This is the outboard half of a split wheel on a driven, steered outdoor robot. It holds one bead of a foam-filled 57-203 scooter tyre. Sizes run outboard from the tyre's mid-plane, where the other half's flat web meets it.

- Tyre: 203 mm bead seat, 36 mm between the two lips.
- Hub: a 99.94 mm spigot, with six M6 screws on a 112 mm circle, the first at 30°.
- Other half: six M5 threads on a 164 mm circle, the first at 20°, and a 12 mm valve passage at 70 mm radius, -80°.
- A hub cover, 153 mm across, begins 5 mm outboard.
- Up to 490 N on one wheel, 45 N m of drive torque, and kerb knocks.
- Wet, salted paths.
- 400 a year.

The tyre's foam and stiff beads won't stretch over a one-piece rim easily, so this half has to come off and clamp its bead from the side. I turn it from a ring of 6061 plate. At 400 a year that needs no die, and bore, seat and lip come out concentric.

The 100 mm bore centres on the hub's spigot with 0.06 mm of play. The bead seat is 203 mm across and 18 mm wide, and ends in a lip 213 mm across and 4 mm thick. Under the seat the ring is 9.5 mm deep, so a kerb knock meets solid metal.

The web is only 4 mm thick, which keeps it clear of the cover. Peak torque puts 45 / (6 x 0.056) = 134 N on each M6 screw, little for that web. The M5 screws hold tyre and halves together when the wheel is off its hub. A 4 mm radius joins web and ring.

CAD program (FreeCAD, mm):

```python
"""Outer rim. The tyre's mid-plane lies at z = 68, and z runs outboard along the axle."""

import math
import FreeCAD as App
import Part
from FreeCAD import Vector

WHEEL_OFFSET = 68
BEAD_D, BEAD_W, RIM_D, RIM_LIP, RIM_BORE = 203, 36, 213, 4, 184  # 57-203 bead seat
INNER_WEB = 7
OUTER_WEB = 4
VALVE_D = 12
HUB_D = 100
CLEAR = {2.5: 2.9, 3: 3.4, 4: 4.5, 5: 5.5, 6: 6.6, 6.35: 7, 8: 9}


def polar(r, degrees):
    return r * math.cos(math.radians(degrees)), r * math.sin(math.radians(degrees))


def circle_of(d, count, first=0):
    return [polar(d / 2, first + 360 * k / count) for k in range(count)]


def turned(points):
    """The half section of a round piece, from (radius, z) points with square corners.
    A third number rounds that corner, or chamfers it if negative."""
    spots = [Vector(p[0], 0, p[1]) for p in points]
    corners, edges = [], []
    for k, here in enumerate(spots):
        back = (spots[k - 1] - here).normalize()
        on = (spots[(k + 1) % len(spots)] - here).normalize()
        size = (*points[k], 0)[2]
        cut = abs(size)
        middle = here + (back + on) * (size * (1 - math.sqrt(0.5))) if size > 0 else None
        corners.append((here + back * cut, middle, here + on * cut))
    for k, (start, middle, end) in enumerate(corners):
        edges.append(Part.LineSegment(corners[k - 1][2], start).toShape())
        if middle is not None:
            edges.append(Part.Arc(start, middle, end).toShape())
        elif (end - start).Length > 1e-6:
            edges.append(Part.LineSegment(start, end).toShape())
    return Part.Face(Part.Wire(edges))


def pattern(z, spots):
    """Places of holes or screws at a height."""
    return [Vector(x, y, z) for x, y in spots]


def holes(places, d, depth):
    return [Part.makeCylinder(d / 2, depth, place, Vector(0, 0, -1)) for place in places]


WHEEL_BOLTS = pattern(WHEEL_OFFSET + OUTER_WEB, circle_of(112, 6, 30))
RIM_SCREWS = pattern(WHEEL_OFFSET + OUTER_WEB, circle_of(164, 6, 20))
VALVE_HOLE = pattern(WHEEL_OFFSET + OUTER_WEB, [polar(70, -80)])

profile = [
    (HUB_D / 2, 0, -0.5),
    (BEAD_D / 2, 0, -0.8),
    (BEAD_D / 2, BEAD_W / 2),
    (RIM_D / 2, BEAD_W / 2, -0.8),
    (RIM_D / 2, BEAD_W / 2 + RIM_LIP, 1.5),
    (RIM_BORE / 2, BEAD_W / 2 + RIM_LIP, -1),
    (RIM_BORE / 2, OUTER_WEB, 4),
    (HUB_D / 2, OUTER_WEB, -0.5),
]
section = turned([(p[0], WHEEL_OFFSET + p[1], *p[2:]) for p in profile])
rim = section.revolve(Vector(0, 0, 0), Vector(0, 0, 1), 360)
rim = rim.cut(
    holes(WHEEL_BOLTS, CLEAR[6], INNER_WEB + OUTER_WEB)
    + holes(RIM_SCREWS, CLEAR[5], INNER_WEB + OUTER_WEB)
    + holes(VALVE_HOLE, VALVE_D, INNER_WEB + OUTER_WEB)
)

result = rim
Part.show(result)
```
